- Shades the line sensors under a small wheeled robot, and catches it when it nods forward as it brakes.
- Datum: floor level, midway between the two screws below; x across, y forward; mm.
- Floor plate: underside at 7, with a 14 × 11.6 opening round the datum and 5.6 holes at the screws. Bosses round these holes rise to 11 and carry the sensor board.
- Sensor board above the plate: underside at 11; two 2.6 screws come down through it at x ±9.1.
- Sensors hang from it to 5.7: emitters at (±3.1, 2.6), receivers at (±3.1, -2.6), 3 across, with flanges 3.8 across and 1 high at the board. No light may pass straight from one to the other.
- Wheel axle: 14 behind the datum. The robot may nod by 6° at most, yet must clear a 1 mm mat when level.
- Up to 30 N on the floor contact when a child leans on the robot.
- 60,000 yearly.

One ABS moulding can do both jobs. It is a shallow tray, 25 × 16.5 mm, that closes against the floor plate and ends 3.7 mm above the floor, low enough to shade the sensors.

They look through a 12.6 × 10.8 mm window. A rib 1.2 mm thick crosses it between emitters and receivers and rises to 1.2 mm under the board, no higher, for the sensors' flanges stand only 1.4 mm apart. With the rib alone, the flanges face each other over it, and light can pass straight across. So a pad of carbon-black foam, 12 × 11 mm and 1.5 mm thick, is pushed over the sensors by four 3.6 mm holes before the board goes in. The rib squeezes it to 1.2 mm against the board, which closes the slit. A strip on the rib would be taller than wide, and could tip.

The catch is a rounded skid, 15 mm wide, along the front edge, 1.7 mm off the floor. It clears the mat, and at 21 mm ahead of the axle it touches after about 4.5°. It stands partly under the front wall, so much of the 30 N goes straight up into the floor plate.

Two 5.2 mm posts pass through the plate's holes toward the board. The board's own screws enter them, so no screw head faces the floor. They clamp board, plate and shroud together, because the posts end 0.2 mm short of the board. If they ended level with the plate's bosses, a post moulded slightly long would meet the board first and leave the plate loose.

The part in build123d (millimetres):

```python
"""Line shroud. Shades the line sensors; its skid catches the robot when it nods forward.

The origin lies 52 above the brief's datum and 26 behind it; z is up and y forward.
"""

import math
from build123d import *

THIN = 1.6
FINE = 0.6
GAP = 0.2  # off the posts' diameter, for play in the plate's holes, and off their ends, so that the screws clamp the plate
PILOT = 2.1
BOSS = 5.4
BELLY_Z = -45
RIB_T = 1.2
LINE_Y, LINE_W, LINE_L, LINE_END, SKID_W, SKID_L, SKID_END = 27.2, 25, 16.5, -48.3, 15, 3.4, -50.3
SENSOR_Y = 26
LINE_WINDOW = (12.6, 11)
FLOOR_Z = -41
FLOOR_SCREWS = [(-9.1, SENSOR_Y), (9.1, SENSOR_Y)]
CUT = Mode.SUBTRACT
FOOT = (Align.CENTER, Align.CENTER, Align.MIN)


def slope(degrees):
    return math.tan(math.radians(degrees))


def posts(spots, z0, z1, d, degrees=0, mode=Mode.ADD):
    """Bosses, pins or holes: d across at z0, widening by the draft toward z1."""
    length = abs(z1 - z0)
    with Locations(*[Plane((x, y, z0), x_dir=(1, 0, 0), z_dir=(0, 0, z1 - z0)) for x, y in spots]):
        if degrees:
            Cone(d / 2, d / 2 + length * slope(degrees), length, align=FOOT, mode=mode)
        else:
            Cylinder(d / 2, length, align=FOOT, mode=mode)


def oblong(spot, z, w, h, corner=0, turn=0):
    """A rectangle with round corners; with corners of half its width, a slot."""
    with BuildSketch(Plane.XY.offset(z)) as outline:
        with Locations(Location((*spot, 0), (0, 0, turn))):
            if corner > min(w, h) / 2 - 0.001:
                SlotOverall(max(w, h), min(w, h), rotation=90 * (h > w))
            elif corner > 0:
                RectangleRounded(w, h, corner)
            else:
                Rectangle(w, h)
    return outline.sketch


def drawn(outline, length, degrees, mode=Mode.ADD):
    """Extrudes a level outline along z; its walls lean outward by the draft."""
    with BuildPart(mode=Mode.PRIVATE) as body:
        extrude(outline, length, dir=(0, 0, 1))
        if degrees:
            walls = [face for face in body.faces() if abs(face.normal_at().Z) < 0.5]
            draft(walls, Plane(origin=(0, 0, outline.vertices()[0].Z), z_dir=(0, 0, length)), -degrees)
    add(body.part, mode=mode)


def pad(spot, z0, z1, w, h, corner=0, degrees=0, mode=Mode.ADD, turn=0):
    """A block, rib or pocket: w by h at z0, widening by the draft toward z1."""
    drawn(oblong(spot, z0, w, h, corner, turn), z1 - z0, degrees, mode)


def lead_in(spots, z, way, d, size=0.3):
    """Chamfers the mouths of holes that run from z along way."""
    posts(spots, z + way * size, z - way * size, d, 45, CUT)


def pilots(spots, z0, z1):
    """Holes for thread-forming screws."""
    posts(spots, z0, z1, PILOT, -FINE, CUT)
    lead_in(spots, z0, math.copysign(1, z1 - z0), PILOT)


with BuildPart() as shroud:
    pad((0, LINE_Y), BELLY_Z, LINE_END, LINE_W, LINE_L, 3, -2)
    pad((0, LINE_Y + (LINE_L - SKID_L) / 2 - 0.4), LINE_END, SKID_END, SKID_W, SKID_L, SKID_L / 2, -3)
    fillet(shroud.edges().group_by(Axis.Z)[0], 1)
    pad((0, LINE_Y), BELLY_Z, LINE_END + THIN, LINE_W - 3, LINE_L - 3, 1.5, mode=CUT)
    posts(FLOOR_SCREWS, FLOOR_Z - GAP, LINE_END + THIN, BOSS - GAP, FINE)
    pad((0, SENSOR_Y), FLOOR_Z, LINE_END, LINE_WINDOW[0], LINE_WINDOW[1] - 0.2, 0.5, mode=CUT)
    pad((0, SENSOR_Y), FLOOR_Z - 1.2, LINE_END, LINE_WINDOW[0] + 1, RIB_T, degrees=FINE)  # between emitters and receivers; presses the foam pad to the board
    pilots(FLOOR_SCREWS, FLOOR_Z - GAP, LINE_END + 1.3)

result = shroud.part
```
